- Job: roof of a small infrared obstacle sensor on a drone. The sensor sends light to four sides and receives the echoes at its top.
- Datum: z = 0 at the joint with the lower tub, origin on the receiver's axis, y rearward.
- The tub's edge has half widths of 11.9 at y -18.1, 13.5 at y 1.4 and 11.2 at y 17.6.
- Circuit board: top at z -3.2. Screws of 1.4 mm come up through it at (6.3, -11.1) and (-6, 10.4), ending at z 0.1.
- Receiver: 5 mm dome with its top at z 7.8, and a 6.4 mm flange from z 1 to 2.
- Four 3 mm emitters lie on the joint plane, their tips at (±14, 1.4), (0, 18.1) and (0, -18.6).
- Emitter light must not reach the receiver inside the housing.
- Loads: handling only.
- Quantity: up to 100,000 a year.

Stray light decides the inside of this part. A tube round the receiver runs from the roof down to the board, so emitter light cannot cross to it under the cap. The tube's bore is 6.8 mm at the board and narrows slightly upward for release, still clearing the 6.4 mm flange. The dome looks out through a 5.2 mm hole and stands about 1 mm above the roof.

The cap is ABS, injection moulded with 1.1 mm walls. Its colour must contain carbon black: the tube's wall is only 1 mm thick at the board, and many pigments that look opaque let infrared through. The joint runs through the emitters' axes, so this part has only the upper half of each 3.2 mm port. An open half round leaves the mould without a side core, and the emitters are simply laid in before closing.

Two posts, 3.2 mm across at their ends, reach down to the board. The screws enter them by 3.3 mm, so the same two screws clamp tub, board and cap. The roof has a nearly flat crown between sloping flanks.

The part in build123d (millimetres):

```python
"""Turret cap, in the drone's coordinates: the brief's origin lies at (0, -21.4, 55.5), with the axes parallel."""

import math
from build123d import *

DRAFT = 0.6  # degrees on ribs, bosses and deep walls
PLAY = 0.1  # a side, round the emitters and the dome
SCREW_D = 1.4
LONG_SCREW = 5
PILOT_D = 1.1
BOSS_D = 3.2
SPINE_WAIST = (24, 8.1, 48.4, 0.3, 0.78)
SHOULDER_KNEE = (-30.5, 25.3, 43, 0.05, 0.33)
TURRET_Z = 49.4
TURRET_SEAM = 55.5
TURRET_WALL = 1.1
TURRET_PLAN = [(11.9, -39.5, 3), (13.5, -20, 20), (11.2, -3.8, 4.5)]
TURRET_CREST = [(-41, 7.7, 61.7, 0.2, 1.15), (-29, 9, 62, 0.2, 1.25), (-17, 10.2, 61.9, 0.2, 1.4), (-9, 9.8, 61, 0.2, 1.5), (-2, 8.2, 59.3, 0.2, 1.3)]
DOME_AT, DOME_D, DOME_TOP = (0, -21.4), 5, 63.3
EMITTER_D = 3
EMITTER_L = 5.2
EMITTERS = [(14, -20, 0), (0, -3.3, 90), (-14, -20, 180), (0, -40, 270)]  # tip and direction
BAFFLE_D, BAFFLE_BORE = 8.8, 6.8  # shuts the receiver off from the emitters' stray light
TURRET_SCREWS = [(6.3, -32.5), (-6, -11)]
TURRET_BOARD_Z = 51.5
SMALL_T = 0.8


def tan(degrees):
    return math.tan(math.radians(degrees))


def whole(half):
    """A symmetric outline from its +x half, which runs from nose to tail."""
    return [*half, *[(-x, *rest) for x, *rest in reversed(half) if x]]


def inside(outline, by):
    """An anticlockwise outline of (x, y, radius) corners with every side moved inward."""
    corners = []
    for before, here, after in zip(outline[-1:] + outline, outline, outline[1:] + outline[:1]):
        come, go = (Vector(*here[:2]) - Vector(*before[:2])).normalized(), (Vector(*after[:2]) - Vector(*here[:2])).normalized()
        shift = Vector(-come.Y - go.Y, come.X + go.X) * (by / (1 + come.dot(go)))
        radius = here[2] if len(here) > 2 else 0
        corners.append((here[0] + shift.X, here[1] + shift.Y, radius and max(radius - math.copysign(1, come.cross(go).Z) * by, 0)))
    return corners


def sketch(outline, z=0):
    face = Face(Wire.make_polygon([(x, y, z) for x, y, *_ in outline]))
    for x, y, *radius in outline:
        if any(radius):
            face = face.fillet_2d(radius[0], [face.vertices().sort_by_distance((x, y, z))[0]])
    return face


def prism(outline, z0, z1, lean=0):
    """The outline at z0 extruded to z1, its sides leaning in by the draft angle."""
    way = math.copysign(1, z1 - z0)
    solid = Solid.extrude(sketch(outline, z0), (0, 0, z1 - z0))
    sides = [f for f in solid.faces() if abs(f.normal_at().Z) < 0.5]
    return solid.draft(sides, Plane((0, 0, z0), z_dir=(0, 0, way)), lean) if lean else solid


def cone(at, d, z0, z1, lean=0):
    """Diameter d at z0, narrowing toward z1 by the draft angle."""
    foot, high = Plane((at[0], at[1], z0), z_dir=(0, 0, math.copysign(1, z1 - z0))), abs(z1 - z0)
    return Solid.make_cone(d / 2, d / 2 - high * tan(lean), high, foot) if lean else Solid.make_cylinder(d / 2, high, foot)


def holes(spots, d, z0, z1, lean=0):
    add([cone(at, d, z0, z1, lean) for at in spots], mode=Mode.SUBTRACT)


def pilots(spots, mouth, floor):
    """Holes for thread-forming screws, with a lead-in."""
    holes(spots, PILOT_D, mouth, floor)
    holes(spots, SCREW_D + PLAY, mouth, mouth + math.copysign(0.25, floor - mouth), 45)


def crest(rows, depth, low):
    """A crowned back with two flat flanks, lofted along y and lying depth under the skin."""
    sections = []
    for k, (y, half, z, crown, fall) in enumerate(rows):
        before, after = rows[max(k - 1, 0)], rows[min(k + 1, len(rows) - 1)]
        climb = 0 if rows[k] in (SPINE_WAIST, SHOULDER_KNEE) else (after[2] - before[2]) / (after[0] - before[0])
        drop = depth * math.hypot(1, climb)
        half, z = half - (depth * math.hypot(1, climb, fall) - drop) / fall, z - drop
        reach = min((z - low - 1) / fall, 20)
        side = [(half, y, z), (half + reach, y, z - reach * fall), (half + reach, y, low)]
        flanks = Wire.make_polygon(side + [(-x, y, h) for x, y, h in reversed(side)], close=False)
        sections.append(Wire([*flanks.edges(), Edge.make_three_point_arc((-half, y, z), (0, y, z + crown), side[0])]))
    return Solid.make_loft(sections, ruled=len(rows) == 2)


def turret_hood(depth, foot=TURRET_SEAM):
    walls = prism(inside(whole(TURRET_PLAN), depth), foot, DOME_TOP, 3)
    return (crest(TURRET_CREST, depth, TURRET_Z) & walls).solid()


def emitter_place(x, y, direction):
    return Location((x, y, TURRET_SEAM), direction)


def emitter_ports():
    port = Solid.make_cylinder(EMITTER_D / 2 + PLAY, EMITTER_L, Plane.YZ.offset(1.2 - EMITTER_L))
    return [port.moved(emitter_place(*e)) for e in EMITTERS]


board_top = TURRET_BOARD_Z + SMALL_T
with BuildPart() as cap:
    add(turret_hood(0))
    add(turret_hood(TURRET_WALL, TURRET_SEAM - 1), mode=Mode.SUBTRACT)
    for at in TURRET_SCREWS:
        add(cone(at, BOSS_D, board_top, DOME_TOP, -DRAFT) & crest(TURRET_CREST, TURRET_WALL / 2, TURRET_Z))
    pilots(TURRET_SCREWS, board_top, board_top + LONG_SCREW)
    # a tube round the receiver, from the roof down onto the board
    add(cone(DOME_AT, BAFFLE_D, board_top, DOME_TOP, -DRAFT).cut(cone(DOME_AT, BAFFLE_BORE, board_top, DOME_TOP, DRAFT)) & crest(TURRET_CREST, TURRET_WALL / 2, TURRET_Z))
    holes([DOME_AT], DOME_D + 2 * PLAY, TURRET_SEAM, DOME_TOP)
    add(emitter_ports(), mode=Mode.SUBTRACT)

result = cap.part
```
